- Reduces the flow of a variable axial piston pump: oil behind this piston pushes the swashplate's arm through a ball-ended rod. The plate pushes it back.
- Positions run from the inner end of the plug that closes its bore. The piston rests there at full flow and travels 16.2 mm.
- Bore: 28 H7 from 6 mm on, 28.5 mm before that. It is fully round to about 42 mm; beyond, only one side continues, to 71 mm.
- Control oil at up to 250 bar enters by a 6 mm drilling in the bore's side, centred at 4.8 mm.
- Rod: 12 mm balls, 9.5 mm shank. The near ball's centre is at 15 mm when the piston rests. The rod leans up to 2.5° from the bore's axis.
- The rod goes in first, unseen, and must stay pointed at the arm.
- Mineral oil, -25 to 90 °C.
- 3,000 a year.

At 250 bar the piston pushes 616 mm² × 25 MPa = 15.4 kN, all of it through a 12 mm ball: 15.4 kN / 113 mm² = 136 MPa. I turn it from 16MnCr5, sink the ball's seat with a ball mill, case-harden it and grind the skirt to 27.97 mm.

A 14 mm nose holds the skirt 6 mm off the plug. Without it the skirt would cover the oil drilling.

The ball's seat lies deep in the piston. At the end of the stroke its centre is 15 + 16.2 = 31.2 mm from the plug, still where the bore is fully round, so the bore can carry the rod's side force, at most 15.4 × tan 2.5° = 0.7 kN.

The cup above the seat is 12.5 mm wide and 29 mm deep. It lets the rod lean about 3°, enough for its work, yet keeps it pointed at the arm during fitting.

Three grooves, 1 mm wide, even out the oil pressure round the skirt, so that it isn't pressed against one wall.

The model, in CadQuery:

```python
"""Control piston."""

import cadquery as cq

PLAY = 0.03
CONTROL_D = 28
CONTROL_L = 44
CONTROL_BALL = 15
ROD_R = 6

CONTROL_GROOVES, CONTROL_CUP = (11, 17, 23), 12.5  # the cup keeps the rod pointing at its socket

r = (CONTROL_D - PLAY) / 2

piston = (
    cq.Workplane("XZ")
    .moveTo(0, CONTROL_L)
    .lineTo(r - 0.6, CONTROL_L)
    .lineTo(r, CONTROL_L - 0.6)
    .lineTo(r, 6.6)
    .lineTo(r - 0.6, 6)
    .lineTo(8, 6)
    .radiusArc((7, 5), -1)
    .lineTo(7, 0.5)
    .lineTo(6.5, 0)
    .lineTo(0, 0)
    .close()
    .revolve(360, (0, 0, 0), (0, 1, 0))
)

cup = (
    cq.Workplane("XY", origin=(0, 0, CONTROL_BALL))
    .circle(CONTROL_CUP / 2)
    .extrude(CONTROL_L - CONTROL_BALL)
)
piston = piston.cut(cup)
piston = piston.cut(cq.Workplane("XY", origin=(0, 0, CONTROL_BALL)).sphere(ROD_R))

for z in CONTROL_GROOVES:  # they centre it on its oil film
    groove = (
        cq.Workplane("XY", origin=(0, 0, z))
        .circle(CONTROL_D)
        .circle(CONTROL_D / 2 - 0.6)
        .extrude(1)
    )
    piston = piston.cut(groove)

result = piston
```
